In our toy robot each motor drives a crown gear through a right angle. This piece sits on the motor's shaft and turns that gear at 3.6:1.

All distances run along the shaft from the front face of the motor can:
- Shaft: plain steel, 2.0 mm in diameter, ends at 8.0.
- Motor's boss: ends at 1.7.
- Crown gear: 36 teeth, module 0.5, 20 degrees. Its axis crosses at 14.0 and its teeth lie from 4.75 to 5.9. Its plate lies 3.15 from the shaft's centre.
- A small gear on the crown's hub turns as near as 9.9.

The motor runs at 10,000 rpm both ways and gives 1.6 mN m stalled. The owner fits the piece by hand, without a gauge. We need 100,000 a year.

A ratio of 3.6 to a 36-tooth gear means 10 teeth. At module 0.5 their tips are 5.95 mm across, which clears the crown's plate by 0.18 mm.

I mould it in acetal, which runs quietly and wears little at 10,000 rpm. The tooth force is only 1.6 / 2.5 = 0.64 N, so the grip on the shaft matters more than strength. The bore is 1.96 mm with four crush ribs that stand 1.8 mm apart, and about 0.9 mm of wall is left under the tooth roots.

The bore is blind and 5.3 mm deep. The owner pushes until the shaft meets the 0.8 mm floor, and the piece then lies from 2.7 to 8.8: 1.0 mm off the boss and 1.1 mm off the small gear. The teeth run its full length, so it is one plain section, gated on the closed end.

The part in build123d (millimetres):

```python
"""Pinion. It is pressed on until the shaft meets the floor of its bore. z = 0 is its open end, which then lies 2.7 from the front face of the motor can; z runs away from the can."""

from math import acos, cos, degrees, pi, radians, sin, tan
from build123d import *

CUT = Mode.SUBTRACT


def polar(r, angle, about=(0, 0)):
    return (about[0] + r * cos(radians(angle)), about[1] + r * sin(radians(angle)))


DRAFT, FIT_DRAFT = 1.0, 0.6
SNUG, CRUSH = 0.04, 0.2  # push fits and pivots set by hand: interference of the bore, and of its crush ribs, which is twice what mouldings scatter
FINE = 0.5
PINION = 10
MOTOR_SHAFT = 8
PINION_Z = 2.7


def outline(*corners):
    """A polygon; a third number in a corner is its radius."""
    with BuildSketch() as sketch:
        with BuildLine():
            Polyline(*[c[:2] for c in corners], close=True)
        make_face()
        for c in corners:
            if len(c) > 2 and c[2]:
                fillet(sketch.vertices().sort_by_distance((c[0], c[1], 0))[0], c[2])
    return sketch.sketch


def disc(d, at=(0, 0)):
    with BuildSketch() as sketch:
        with Locations(at):
            Circle(d / 2)
    return sketch.sketch


def toothed(teeth, module, shift=0):
    """Involute spur gear, 20 degrees, with a tooth on the x axis, round roots and 0.2 module of backlash in a pair. A shifted wheel keeps its tips, for a longer contact."""
    pitch = module * teeth / 2
    base, tip = pitch * cos(radians(20)), pitch + (0.95 + max(shift, 0)) * module
    foot, root = (pitch - (depth + max(-shift, 0)) * module for depth in (0.7, 1.2))
    involute = lambda r: tan(acos(min(base / r, 1))) - acos(min(base / r, 1))
    half = lambda r: degrees(module * (pi / 2 - 0.1 + 2 * shift * tan(radians(20))) / 2 / pitch + involute(pitch) - involute(r))
    edges, step = [], 360 / teeth
    for k in range(teeth):
        centre = k * step
        edges += [Edge.make_three_point_arc(*[polar(r, centre + side * half(r)) for r in (foot, (foot + tip) / 2, tip)]) for side in (-1, 1)]
        edges.append(Edge.make_line(polar(tip, centre - half(tip)), polar(tip, centre + half(tip))))
        edges.append(Edge.make_three_point_arc(polar(foot, centre + half(foot)), polar(root, centre + step / 2), polar(foot, centre + step - half(foot))))
    return Sketch([Face(Wire(edges))])


def rise(sketch, z0, z1, slope=DRAFT, mode=Mode.ADD, round=0, bevel=0, on=Plane.XY):
    """Extrudes the sketch from z0 to z1, narrowing by the slope; round or bevel breaks the far edge."""
    way = on.z_dir * (1 if z1 > z0 else -1)
    axis = Axis((0, 0, 0), way)
    with BuildPart(mode=Mode.PRIVATE) as feature:
        extrude(on.offset(z0) * sketch, abs(z1 - z0), dir=way, clean=False)
        if slope:
            draft(feature.faces().sort_by(axis)[1:-1], Plane(on.offset(z0).origin, z_dir=way), slope)
        if round:
            fillet(feature.faces().sort_by(axis)[-1].edges(), round)
        if bevel:
            chamfer(feature.faces().sort_by(axis)[-1].edges(), bevel)
    add(feature.part, mode=mode)


def hole(d, at, z0, z1, slope=FIT_DRAFT, on=Plane.XY):
    """A cored hole with its mouth at z0."""
    rise(disc(d, at), z0, z1, slope, CUT, on=on)


def ribbed(bore, size, count=4):
    """A bore's outline with crush ribs for a peg of that size."""
    tip = (size - max(CRUSH, size / 50)) / 2
    with BuildSketch() as sketch:
        add(bore)
        with PolarLocations(0, count, 90):
            add(outline((tip, 0), (tip + 0.3, -0.4), (tip + 0.3, 0.4)), mode=CUT)
    return sketch.sketch


def push_fit(d, at, z0, z1, slope=FIT_DRAFT, on=Plane.XY):
    """A ribbed hole, with a lead-in, that grips a peg of diameter d."""
    rise(Pos(*at) * ribbed(disc(d - SNUG), d), z0, z1, slope, CUT, on=on)
    hole(d + 0.4, at, z0, z0 + (0.4 if z1 > z0 else -0.4), 45, on)


depth = MOTOR_SHAFT - PINION_Z
with BuildPart() as gear:
    rise(toothed(PINION, FINE), 0, depth + 0.8, 0)
    push_fit(2, (0, 0), 0, depth, 0)

result = gear.part
```
